- What it does: keeps a robot's battery from sliding back or sideways when the robot is hit.
- Datum: the inner face of the front frame rail (x = 0), the battery's centreline (y = 0) and its base (z = 0).
- Battery: 5.8 kg, sides at y = ±90.5, back at x = 140.5. It is lifted in and out from above.
- The rail's web is flat, 3 mm thick, and ends at z = 71.5. A stop for the battery's front occupies it out to y = ±78.
- Keep clear of an electronics pan whose top is at z = 8 and of the terminals above z = 145.
- Load: 80 m/s² in a reversing crash, 465 N toward +x.
- One is needed each year, for indoor use.

A strip round three sides of the battery, bolted to the rail, takes the load mostly as pull in its two legs, 233 N each. I use 3 mm 5052 sheet, 20 mm wide. It stands 1.5 mm off the battery at the back and sides, so the battery drops in without catching.

The tabs turn outward, because the front stop fills the rail between them. Each is bolted at y = ±113.5, 20 mm from the leg's middle, which leaves room for an M5 locknut beside the bend. This offset is the weak place. From the nut's edge the lever is 16 mm, so the tab sees 233 x 16 / 30 = 124 MPa, against a yield of about 190.

The strip is cut flat with its two 5.3 mm holes. It has four bends, the tabs first, and is then painted.

The part in build123d (millimetres):

```python
"""Battery hoop. Here z = 0 is the strip's mid-height, 55 above the battery's base."""

from build123d import *

SHEET = 3
BEND_R = 4
BEND_OUT = BEND_R + SHEET
THROUGH = 1000
M5_HOLE = 5.3
FRAME_X = 359.5
BATTERY, BATTERY_X = (76, 181, 167), -254  # 12 V 18 Ah block
HOOP_H = 20
HOOP_TAB = 33
HOOP_EDGE = 13
BATTERY_PLAY = 1.5
BATTERY_FROM_RAIL, BATTERY_ROOM = FRAME_X - SHEET + BATTERY_X, BATTERY_PLAY + SHEET / 2
HOOP = dict(back=BATTERY_FROM_RAIL + BATTERY[0] / 2 + BATTERY_ROOM, side=BATTERY[1] / 2 + BATTERY_ROOM)
ACROSS = (-1, 1)
Z = Vector(0, 0, 1)


def holes(plane, spots, d, depth=None):
    """Round holes in the piece being built: through, or to a depth along the plane's normal."""
    with BuildSketch(plane) as sketch:
        with Locations(*spots):
            Circle(d / 2)
    extrude(sketch.sketch, amount=depth or THROUGH, both=depth is None, dir=plane.z_dir, mode=Mode.SUBTRACT)


def pad(plane, face, amount, mode=Mode.ADD):
    """Extrudes a flat face from a plane along its normal."""
    extrude(plane * face, amount=amount, dir=plane.z_dir, mode=mode)


def folded(*middle):
    """The section of sheet that is bent at right angles, and whose middle runs through these points."""
    points = [Vector(p) for p in middle]
    ways = [(b - a).normalized() * SHEET / 2 for a, b in zip(points, points[1:])]
    sideways = [way.cross(Z) for way in (ways[0], *(a + b for a, b in zip(ways, ways[1:])), ways[-1])]
    with BuildSketch() as sketch:
        Polygon(*[p + s for p, s in zip(points, sideways)], *[p - s for p, s in zip(points, sideways)][::-1], align=None)
        for corner, before, after in zip(points[1:], ways, ways[1:]):
            fillet(sketch.vertices().sort_by_distance(corner + after - before)[0], BEND_R)
            fillet(sketch.vertices().sort_by_distance(corner - after + before)[0], BEND_OUT)
    return sketch.sketch


def tab_bolts(side):
    return [way * (side + HOOP_TAB - HOOP_EDGE) for way in ACROSS]


def top_hat(back, side):
    """A bent strip with its tabs on x = 0."""
    half, tab = SHEET / 2, side + HOOP_TAB
    with BuildPart() as hat:
        strip = folded((half, -tab), (half, -side), (back, -side), (back, side), (half, side), (half, tab))
        pad(Plane.XY.offset(-HOOP_H / 2), strip, HOOP_H)
        holes(Plane.YZ, [(y, 0) for y in tab_bolts(side)], M5_HOLE)
    return hat.part


result = top_hat(**HOOP)
```
